A toothed belt is tightened by drawing its idler along a beam with a jack screw. I need the fixed abutment for that screw's head.

Datum: a point on the beam's flat side face, with y along the beam toward the idler. The beam has two M6 threads, 12 mm either side of the datum, across the beam; M6 x 25 screws may go 10 mm into it. The jack screw, M6 x 45, runs along y, 7.5 mm off the face. It pulls a bar whose end is 27 mm from the datum, and 10 mm of the screw should sit in that bar. Each belt run is set to 1,000 N, so the screw pulls 2,000 N; after that the bar's own clamping screws hold it against the running loads. A fitter turns it from the far end with a key. Covered, dry; 12 a year.

A plain block with three holes is enough: C45 flat bar, 40 x 15 mm, sawn 16 mm long, drilled in a jig and blackened.

The thickness of 15 mm puts the jack screw, 7.5 mm off the beam, in the middle of the metal, and lets the fixing screws reach their 10 mm into the beam. With the head at y -8, the 45 mm screw ends at y 37, 10 mm inside the bar.

All holes are 6.6 mm clearance holes. The thread belongs in the moving bar, so turning the screw draws that bar toward the block. Between the jack's hole and each fixing hole 5.4 mm of steel remain.

The fixing screws hold by friction: two M6 at about 10 kN each and a coefficient of 0.15 give 3 kN, against 2 kN of pull. They must therefore be tightened fully before the belt is.

The part in build123d (millimetres):

```python
"""Tension block. The beam's side face, with the brief's datum, lies at z = -15; z = 0 is the free face, under the fixing screws' heads."""

from build123d import *

CLEAR = {3: 3.4, 4: 4.5, 5: 5.5, 6: 6.6, 8: 9, 10: 11}
SLIDE_THICK = 15
SLIDE_HIGH = 40
TENSION_LONG = 16
TENSION_HOLES = 12
FRONT = (0, -1, 0)
CUT = Mode.SUBTRACT


def seat(point, out):
    """A place on a face, with z out of the face."""
    return Plane(point, z_dir=out).location


def both(half):
    return (-half, half)


def block(x, y, z, mode=Mode.ADD):
    with Locations((min(x), min(y), min(z))):
        Box(abs(x[1] - x[0]), abs(y[1] - y[0]), abs(z[1] - z[0]), align=Align.MIN, mode=mode)


def disc(d, z0, z1, mode=Mode.ADD):
    with Locations((0, 0, (z0 + z1) / 2)):
        Cylinder(d / 2, abs(z1 - z0), mode=mode)


def bore(d, depth):
    disc(d, -depth, 0, CUT)


with BuildPart() as piece:
    block(both(SLIDE_HIGH / 2), both(TENSION_LONG / 2), (-SLIDE_THICK, 0))
    with Locations(*((x, 0) for x in both(TENSION_HOLES))):
        bore(CLEAR[6], SLIDE_THICK)
    with Locations(seat((0, -TENSION_LONG / 2, -SLIDE_THICK / 2), FRONT)):
        bore(CLEAR[6], TENSION_LONG)

result = piece.part
```
